The engine housing of a concrete mixer needs a rear wall, between the pivot block on the post and a 5 mm steel plate that carries the engine.

Datum: the tilt axis; heights up from it, widths from the middle.

- The wall lies on the block's face. Two M8 bolts pass at ±42, height 0. A circlip at the centre needs 56 mm of room.
- Six M8 bolts at ±85, heights −248, −170 and −92, slide 20 mm up and 15 mm down with the engine.
- Side covers lie against it at ±179. M6 screws go through them 17 mm from the block's face, at heights −274, −170, −66 and 38, into nuts on a belt guard that lies inside this wall's flanges.
- Two 4 mm studs on the lid hook in at ±150, height 80.5.
- The housing runs from −356 to 88.
- The plate takes the engine's load. It is welded to this wall's inner face. To the outer face, at heights −270 to −77, is welded a 3 mm bracket that clasps the post and takes part of that load through this wall.
- Rain, engine heat; 2,000 a year.

Because the 5 mm plate carries the engine, this wall only closes the housing, holds the side covers and passes load straight across its thickness, from plate to bracket at their welds. 2 mm DC01 is enough, cut by laser and folded twice, then coated black once its neighbours are welded on.

It is a channel 444 mm high and 358 mm wide outside, so the side covers lie flat on its 30 mm flanges. The flanges stiffen the long edges and carry four 7 mm holes each for the M6 screws.

The holes in the web follow what passes through:

- 56 mm round the circlip
- 9 mm for the block's bolts
- six slots, 9 mm wide and 44 mm long, centred 2.5 mm above the heights given for the bolts because the engine moves further up than down
- 4.8 mm for the lid's studs, loose enough to hook in by hand

All of them are cut in the flat before folding.

The part in CadQuery (millimetres):

```python
"""Back panel. x is the height above the ground, with the tilt axis at 945; y is the width from the middle; z runs from the block's face into the housing."""

import cadquery as cq

AXIS_Z = 945
FLANGE_X = 450
EAR_Y = 42
CLIP_ROOM_R = 28
BACK_T = 2
BOX_HALF = 179
BOX_BOTTOM = 589
BOX_TOP = 1033
BACK_SCREWS = [(467, 671 + 104 * k) for k in range(4)]
SHELF_BOLT_Y, SHELF_BOLT_ZS = 85, [697 + 78 * k for k in range(3)]
SHELF_BOLTS = [(s * SHELF_BOLT_Y, z) for s in (-1, 1) for z in SHELF_BOLT_ZS]
SHELF_UP = 20
SHELF_DOWN = 15
STUD_D = 4
STUD_Y = 150
STUD_Z = 1025.5


def channel(start, end, inside, t, wall):
    """A web along x with both edges folded up. wall: its depth outside."""
    length = end - start
    middle = (start + end) / 2
    room = (
        cq.Workplane("XY", origin=(middle, 0, t))
        .box(length + 20, inside, wall + 10, centered=(True, True, False))
        .edges("|X and <Z")
        .fillet(t)
    )
    return (
        cq.Workplane("XY", origin=(middle, 0, 0))
        .box(length, inside + 2 * t, wall, centered=(True, True, False))
        .edges("|X and <Z")
        .fillet(2 * t)
        .cut(room)
        .edges("|Y and >Z")
        .fillet(2)
    )


def back_holes():
    """What passes through both the back panel and its plate."""
    return (
        cq.Workplane("XY")
        .pushPoints([(AXIS_Z, 0)])
        .circle(CLIP_ROOM_R)
        .extrude(BACK_T)
        .pushPoints([(AXIS_Z, EAR_Y), (AXIS_Z, -EAR_Y)])
        .circle(4.5)
        .extrude(BACK_T)
        .pushPoints([(z + (SHELF_UP - SHELF_DOWN) / 2, y) for y, z in SHELF_BOLTS])
        .slot2D(SHELF_UP + SHELF_DOWN + 9, 9)  # the engine's bolts slide here
        .extrude(BACK_T)
    )


stud_holes = (
    cq.Workplane("XY")
    .pushPoints([(STUD_Z, STUD_Y), (STUD_Z, -STUD_Y)])
    .circle(STUD_D / 2 + 0.4)
    .extrude(BACK_T)
)
screw_holes = (
    cq.Workplane("XZ")
    .pushPoints([(z, x - FLANGE_X) for x, z in BACK_SCREWS])
    .circle(3.5)
    .extrude(BOX_HALF + 1, both=True)
)

result = (
    channel(BOX_BOTTOM, BOX_TOP, 2 * (BOX_HALF - BACK_T), BACK_T, 30)
    .cut(back_holes())
    .cut(stud_holes)
    .cut(screw_holes)
)
```
